Needed 1,600 times a year, this block is one half of a suspension arm's inner hinge and also takes the lower end of a spring unit. From the hinge axis, the arm's flat face lies 7.5 mm below, with M5 screws at 16 and 33 mm along it and a groove 9 mm wide, 26 mm long and 1.5 mm deep round them; a flanged bush of 10 mm outside diameter, 14 mm long under its flange, is pressed in from one side, and 14.8 mm from that flange the spring unit's 16 mm wide ball eye bears on the other side, 24.5 mm along the arm, held by an M8 × 30 screw. The spring pushes with up to 1.2 kN, the hinge swings about 28 degrees in all, and water and grit reach everything.

The bush, the arm's face and the spring screw must keep their places to each other, so one small block of 6061-T6 is milled from square bar and anodised.

It is 15 mm high and 14.8 mm wide, and fills the space between bush flange and ball eye. Its end is rounded about the hinge. A tongue 8.96 mm wide and 1.4 mm high fits the arm's groove with 0.04 mm of play and sets the hinge's direction, which clearance holes of 5.5 mm could not do.

The M8 thread crosses midway between the two M5 holes, where 1.75 mm of metal is left on each side. It runs right through the block. The screw passes the 16 mm eye and has 14 mm left for the thread, 1.75 times its diameter, which suits aluminium.

The model, in FreeCAD:

```python
"""Damper block."""

import FreeCAD as App
import Part
from FreeCAD import Vector

CLEAR = {3: 3.4, 4: 4.5, 5: 5.5, 6: 6.6}  # clearance holes, ISO 273 medium
BLOCK_H, BLOCK_W, BLOCK_L, BLOCK_SCREWS = 15, 14.8, 40, (16, 33)
TONGUE_W = 8.96
TONGUE_H = 1.4
TONGUE_LEAD = 0.3
BUSH_D = 10
BREAK = 0.4
DAMPER_AT = 24.5


def slots(width, holes, y):
    """One slot along x round each pair of holes."""
    r = width / 2
    faces = []
    for (x0, z), (x1, _) in zip(holes[::2], holes[1::2]):
        a, b = Vector(x0, y, z - r), Vector(x0, y, z + r)
        c, d = Vector(x1, y, z + r), Vector(x1, y, z - r)
        faces.append(Part.Face(Part.Wire([
            Part.Arc(a, Vector(x0 - r, y, z), b).toShape(),
            Part.LineSegment(b, c).toShape(),
            Part.Arc(c, Vector(x1 + r, y, z), d).toShape(),
            Part.LineSegment(d, a).toShape(),
        ])))
    return faces


def make_pivot_block():
    """The pivot runs along z; the tongue, on the +y side, places and clocks the block on its arm."""
    screws = [(s, 0) for s in BLOCK_SCREWS]
    r, z = BLOCK_H / 2, -BLOCK_W / 2
    a, b = Vector(0, -r, z), Vector(BLOCK_L, -r, z)
    c, d = Vector(BLOCK_L, r, z), Vector(0, r, z)
    profile = Part.Wire([
        Part.LineSegment(a, b).toShape(),
        Part.LineSegment(b, c).toShape(),
        Part.LineSegment(c, d).toShape(),
        Part.Arc(d, Vector(-r, 0, z), a).toShape(),
    ])
    block = Part.Face(profile).extrude(Vector(0, 0, BLOCK_W))
    block = block.cut(Part.makeCylinder(BUSH_D / 2, 2 * BLOCK_W, Vector(0, 0, -BLOCK_W)))
    rims = [e for e in block.Edges
            if isinstance(e.Curve, Part.Circle) and abs(e.Curve.Radius - BUSH_D / 2) < 0.01]
    block = block.makeChamfer(BREAK, rims)

    for slot in slots(TONGUE_W, screws, BLOCK_H / 2):
        tongue = slot.extrude(Vector(0, TONGUE_H, 0))
        top = [e for e in tongue.Edges if abs(e.CenterOfMass.y - BLOCK_H / 2 - TONGUE_H) < 0.01]
        block = block.fuse(tongue.makeChamfer(TONGUE_LEAD, top))
    block = block.removeSplitter()

    for x, z in screws:
        block = block.cut(Part.makeCylinder(CLEAR[5] / 2, 2 * BLOCK_H, Vector(x, -BLOCK_H, z), Vector(0, 1, 0)))
    return block


block = make_pivot_block()
# M8 for the damper's lower eye
block = block.cut(Part.makeCylinder(8 / 2, 2 * BLOCK_W, Vector(DAMPER_AT, 0, -BLOCK_W)))

result = block
Part.show(result)
```
